We need the first link of a wafer robot's arm, 40 a year. It carries the elbow and encloses a timing belt, whose dust must stay off the wafers. Datum: shoulder axis and link's underside, x along the link.

- Actuator below: spigot 36 mm, 2 high; four M5 threads on a 52 mm circle, at 45°.
- Elbow post at x 190: flange 48 mm, underside at z 8, three M4 threads on a 38 mm circle, bore 14.
- The second link is also 190 mm long. Unequal links bend the hand's straight path.
- Shoulder pulley: 94 mm across, z 14.4 to 25; its hub, 29 mm, goes down to z 7. Belt tensioner at (108, 31): 16 mm roller, 2 mm eccentric, one M4 screw.
- Wires and a 4 mm hose cross the shoulder pulley, then rise through the post. The hose's swivel, 7.5 mm across, stands on the elbow axis from z 0.
- A cover goes on top; the next link passes at z 43.

The drive trips at 8 N m.

Length and cleanliness shape this link. It is a trough milled from 6061 plate, closed by a cover. The actuator's bore and the post's seat are cut from one zero, so the 190 mm doesn't depend on re-clamping.

The walls are 4 mm thick and 37 mm high, which leaves 6 mm for the cover and a gap under the next link. The shoulder end has a radius of 54 mm: 50 inside, so 3 mm clear round the pulley.

The floor is 10 mm thick, but 8 under the actuator's screws. Their 5 mm heads then end at z 13; on the full floor they would reach 15 and foul the pulley at 14.4. A recess 2 mm deep centres the post.

A channel 14 mm wide leads wires and hose under the post, with 2 mm of floor left below. Two pillars on the centre line, between the belt's runs, take the cover's M3 screws. The tensioner has two threads to choose from, for more range than its eccentric gives. Both go right through the floor, so the spare one, left open, would be a 4 mm hole that lets belt dust out below. An M4x5 set screw in thread locker closes it, sunk below the floor's upper face so that the tensioner still sits flat.

The model, in FreeCAD:

```python
"""Upper arm."""

import math
import FreeCAD as App
import Part
from FreeCAD import Vector


def polar(r, angle):
    return r * math.cos(math.radians(angle)), r * math.sin(math.radians(angle))


def circle_of(n, d, start=0):
    return [polar(d / 2, start + 360 * k / n) for k in range(n)]


def about(centres, points):
    return [(cx + x, cy + y) for cx, cy in centres for x, y in points]


CLEAR = {3: 3.4, 4: 4.5, 5: 5.5, 6: 6.6}
REGISTER = 2
LEAD_IN = 0.5
PILOT = 36
OUTPUT_SCREWS = circle_of(4, 52, 45)
LINK = 190
LINK_H = 37
LINK_FLOOR = 8
LINK_WALL = 4
LINK_POCKET, LINK_CHANNEL = LINK_FLOOR + REGISTER, 2
UPPER_ARM = (54, 40)
LINK_PILLARS = [(75, 0), (125, 0)]
LINK_PILLAR_D = 10
POST_FLANGE = 48
POST_SCREWS = circle_of(3, 38)
HOLLOW = 14
UPPER_ROLLER = (108, 31.2)
ECCENTRIC = 2
ROLLER_HOLES = [(ECCENTRIC, 0), (ECCENTRIC - 7, -2 * ECCENTRIC)]  # in the first the roller takes up 0.5 of belt, in the second 1.5
CHANNEL_START = (LINK - 51, -7)
SWIVEL_D = 7.5
MIDDLE = [(0, 0)]


def boss(d, z0, z1, at=MIDDLE):
    return [Part.makeCylinder(d / 2, z1 - z0, Vector(x, y, z0)) for x, y in at]


def holes(body, d, z0, z1, at=MIDDLE):
    return body.cut(boss(d, z0, z1, at))


def countersunk(body, m, face, far, at):
    """Holes for ISO 10642 screws, flush with the level "face"."""
    body = holes(body, CLEAR[m], face, far, at)
    return body.cut([Part.makeCone(1.12 * m, m / 2, 0.62 * m, Vector(x, y, face)) for x, y in at])


def bored(body, d, mouth, floor, at=MIDDLE):
    """An H7 seat with a lead-in at its mouth."""
    body = holes(body, d, mouth, floor, at)
    return body.cut([Part.makeCone(d / 2 + LEAD_IN, d / 2, LEAD_IN, Vector(x, y, mouth)) for x, y in at])


def slot(start, end, width, z0, z1):
    a, b = Vector(*start, z0), Vector(*end, z0)
    length = (b - a).Length
    along = (b - a) * (width / 2 / length)
    side = Vector(-along.y, along.x, 0)
    wire = Part.Wire([
        Part.Arc(a + side, a - along, a - side).toShape(),
        Part.LineSegment(a - side, b - side).toShape(),
        Part.Arc(b - side, b + along, b + side).toShape(),
        Part.LineSegment(b + side, a + side).toShape(),
    ])
    return Part.Face(wire).extrude(Vector(0, 0, z1 - z0))


def link_shape(r0, r1, z0, z1):
    """Two circles a link's length apart, and their common tangents."""
    angle = math.degrees(math.acos((r0 - r1) / LINK))
    (x0, y0), (x1, y1) = polar(r0, angle), polar(r1, angle)
    a, b = Vector(x0, y0, z0), Vector(x0, -y0, z0)
    c, d = Vector(LINK + x1, -y1, z0), Vector(LINK + x1, y1, z0)
    wire = Part.Wire([
        Part.Arc(a, Vector(-r0, 0, z0), b).toShape(),
        Part.LineSegment(b, c).toShape(),
        Part.Arc(c, Vector(LINK + r1, 0, z0), d).toShape(),
        Part.LineSegment(d, a).toShape(),
    ])
    return Part.Face(wire).extrude(Vector(0, 0, z1 - z0))


def link(radii, m, screws, roller):
    """A hollow link, centred on what drives it at the origin, with the seat of the next joint's post at its far end."""
    body = link_shape(*radii, 0, LINK_H)
    body = body.cut(link_shape(*(r - LINK_WALL for r in radii), LINK_POCKET, LINK_H))
    body = body.fuse(boss(LINK_PILLAR_D, LINK_POCKET, LINK_H, LINK_PILLARS)).removeSplitter()
    body = holes(body, 3, LINK_H - 9, LINK_H, LINK_PILLARS)
    body = holes(body, 2 * math.hypot(*screws[0]) + 12, LINK_FLOOR, LINK_POCKET)
    body = bored(body, PILOT, 0, LINK_FLOOR)
    body = holes(body, CLEAR[m], 0, LINK_FLOOR, screws)
    body = holes(body, POST_FLANGE, LINK_FLOOR, LINK_POCKET, [(LINK, 0)])
    body = body.cut(slot(CHANNEL_START, (LINK, 0), HOLLOW, LINK_CHANNEL, LINK_POCKET))  # leads the loom under the post
    body = holes(body, SWIVEL_D, 0, LINK_CHANNEL, [(LINK, 0)])
    body = countersunk(body, 4, 0, LINK_FLOOR, about([(LINK, 0)], POST_SCREWS))
    body = holes(body, 4, 0, LINK_POCKET, about([roller], ROLLER_HOLES))  # a sunk M4x5 set screw closes the spare one
    return body.removeSplitter()


result = link(UPPER_ARM, 5, OUTPUT_SCREWS, UPPER_ROLLER)
Part.show(result)
```
